The input of a strain wave reducer needs a core that forces a thin ball bearing into an oval and turns it at 2,000 rpm. Take the bearing's middle plane as z = 0, forward positive.

The bearing's inner ring is 45.212 mm in bore when round and 6.35 mm wide, with 0.015 mm of radial clearance, which must vanish. Each end of the long axis rises 0.31 mm, and the short axis falls as much. The long axis lies through the key, so fitters can find the mesh. The ball cage, 50 to 56.4 mm across, ends at z = -4.2 and must not walk out backward. The outer ring's bore is 57.8 mm.

In front, a disc with a 39.96 × 1.5 mm pilot is held by four M3 screws on a 32 mm circle, from 45°, reaching back to z = -3.5. Pullers use four M5 threads on that circle, from 0°. The shaft is 14 mm with a 5 mm key, 16.3 mm across. Room behind reaches z = -20. Shocks put about 3 N m on the key. Make 5,000 a year.

C45 bar is strong enough: 3 N m at a 7 mm radius puts only about 430 N on the key. The cam is turned, drilled and tapped. Its oval and bore are then finished in one clamping, so that the lift is the same on both sides of the shaft, and the keyway is broached.

The seat is an ellipse with a mean diameter of 45.227 mm. That is 0.015 mm over the bearing's bore, which takes up the clearance. The axes differ from the mean by 0.31 mm in radius.

Behind the seat a 47 mm shoulder locates the ring, and a 53 mm flange, 1.3 mm thick, stands 0.5 mm behind the cage. It clears the outer ring by about 2 mm. A 24 mm hub continues the bore rearward, giving the key 13.2 mm of length. The hub stays inside the screw circle, so all eight threads run out through the flange beside it. A 40 mm recess in front centres the disc.

The part in CadQuery (millimetres):

```python
"""Cam. The wave generator's oval plug, with its long axis through the keyway.

Here z = 0 is the hub's rear face, 11.5 behind the bearing's middle plane, and +Z points forward.
"""

import cadquery as cq

EDGE = 0.3
M3 = 3
M5 = 5
CAM_CIRCLE = 32
SCREWS = 4  # in each set
DISC_SCREW_ANGLE = 45
WAVE = 0.31  # the cam's lift: at the balls the teeth stand 0.41 deep in mesh on its long axis, and 0.21 clear on its short one
WAVE_BORE = 45.212
WAVE_INNER_WIDTH, WAVE_OUTER_WIDTH = 6.35, 9
BORE_D, BORE_LENGTH = 14, 16  # 14 H7
KEY_WIDTH, KEY_ACROSS = 5, 16.3  # keyway 5 JS9, DIN 6885
DISC_D = 47
DISC_RIM = (WAVE_OUTER_WIDTH - WAVE_INNER_WIDTH) / 2
PILOT_D = 40
PILOT_LENGTH = 1.5
CAM_PRESS = 0.015  # seat m5: it takes up the bearing's clearance, so that the whole lift reaches the teeth
CAM_D = WAVE_BORE + CAM_PRESS  # mean of the oval's two axes
CAM_LENGTH = BORE_LENGTH - DISC_RIM
CAM_SEAT_Z = CAM_LENGTH - WAVE_INNER_WIDTH
HUB_D, HUB_LENGTH = 24, 5.5
GUARD_D, GUARD_WIDTH = 53, 1.3  # flange behind the ball cage


def rims(part, *places):
    """The circular edges about Z at each (diameter, z)."""
    return part.edges("%CIRCLE").filter(
        lambda e: any(abs(e.radius() - d / 2) < 1e-4 and (e.Center() - cq.Vector(0, 0, z)).Length < 1e-4
                      for d, z in places))


floor = CAM_LENGTH - PILOT_LENGTH
shoulder = cq.Workplane("XY", origin=(0, 0, HUB_LENGTH))
cam = (
    cq.Workplane("XY").circle(HUB_D / 2).extrude(HUB_LENGTH)
    # cage guard and bearing shoulder
    .union(shoulder.circle(GUARD_D / 2).extrude(GUARD_WIDTH))
    .union(shoulder.circle(DISC_D / 2).extrude(CAM_SEAT_Z - HUB_LENGTH))
    .union(
        cq.Workplane("XY", origin=(0, 0, CAM_SEAT_Z))
        .ellipse(CAM_D / 2 + WAVE, CAM_D / 2 - WAVE)
        .extrude(WAVE_INNER_WIDTH)
    )
    .faces(">Z").edges().chamfer(EDGE)
    .faces(">Z").workplane(origin=(0, 0, CAM_LENGTH))
    .cboreHole(BORE_D, PILOT_D, PILOT_LENGTH)
)
cam = rims(cam, (HUB_D, 0), (BORE_D, 0), (BORE_D, floor), (PILOT_D, CAM_LENGTH)).chamfer(EDGE)

keyway = cq.Workplane("XY").box(KEY_ACROSS - BORE_D / 2, KEY_WIDTH, floor, centered=(False, True, False))
cam = (
    cam.cut(keyway)
    .faces(">Z").workplane(origin=(0, 0, CAM_LENGTH))
    .polarArray(CAM_CIRCLE / 2, 0, 360, SCREWS).hole(M5)
    .faces(">Z").workplane(origin=(0, 0, CAM_LENGTH))
    .polarArray(CAM_CIRCLE / 2, DISC_SCREW_ANGLE, 360, SCREWS).hole(M3)
)

result = cam
```
